Design the part that keeps a swivel joint from undoing its own nut. A desk turns by hand through 90 degrees on a friction joint. The nut and springs turn with the desk's hub, while the plate they press against stands still.

- The hub has an M25 x 1.5 thread with a lengthwise groove 5 mm wide. The groove's floor is flat, 10.5 mm from the axis.
- On one side lies a plastic friction washer, 42 mm outside and 26.4 mm inside.
- On the other side lies a disc spring, 41.6 mm outside and 25.5 mm inside.
- The stack is pressed with about 400 N.
- All of it sits in a tube that is 44 mm wide inside.
- The part must slide along the thread as the springs are set.
- Quantity: 40 a year.

Friction from the plastic washer must go into the hub before it reaches the nut. A flat steel ring with a tongue in the hub's groove does this, and a laser cuts it in one pass.

The ring is 42 mm across, so it backs the whole friction washer and still clears the tube by 1 mm on each side. The bore of 25.3 mm slides over the thread. The tongue is 4.7 mm wide in the 5 mm groove and stays 0.2 mm off its floor, so it can't jam while the springs are set.

With a friction coefficient of 0.2, the torque is 0.2 x 400 N x 17 mm = 1.4 N m. At the tongue, 11 mm from the axis, that is about 125 N. The thread cuts into the groove's sides, and below its roots only 2 x 0.6 mm of solid flank is left. Even if that alone bears, the pressure is some 104 MPa, less than half the yield strength of S235, so 2 mm of it is enough. Zinc plating keeps rust off the sliding face.

The part in CadQuery (millimetres):

```python
"""Keyed washer. It turns with the hub, so that swivelling can't undo the nut."""

import cadquery as cq

KEY = 5
HUB_THREAD = 25
FRICTION_D, KEYED_T, HUB_KEYWAY = 42, 2, 2

key_x0 = HUB_THREAD / 2 - HUB_KEYWAY + 0.2
key_x1 = HUB_THREAD / 2 + 1

key = cq.Workplane("XY", origin=(key_x0, 0, 0)).box(
    key_x1 - key_x0, KEY - 0.3, KEYED_T, centered=(False, True, False)
)

result = (
    cq.Workplane("XY")
    .circle(FRICTION_D / 2)
    .circle((HUB_THREAD + 0.3) / 2)
    .extrude(KEYED_T)
    .union(key)
)
```
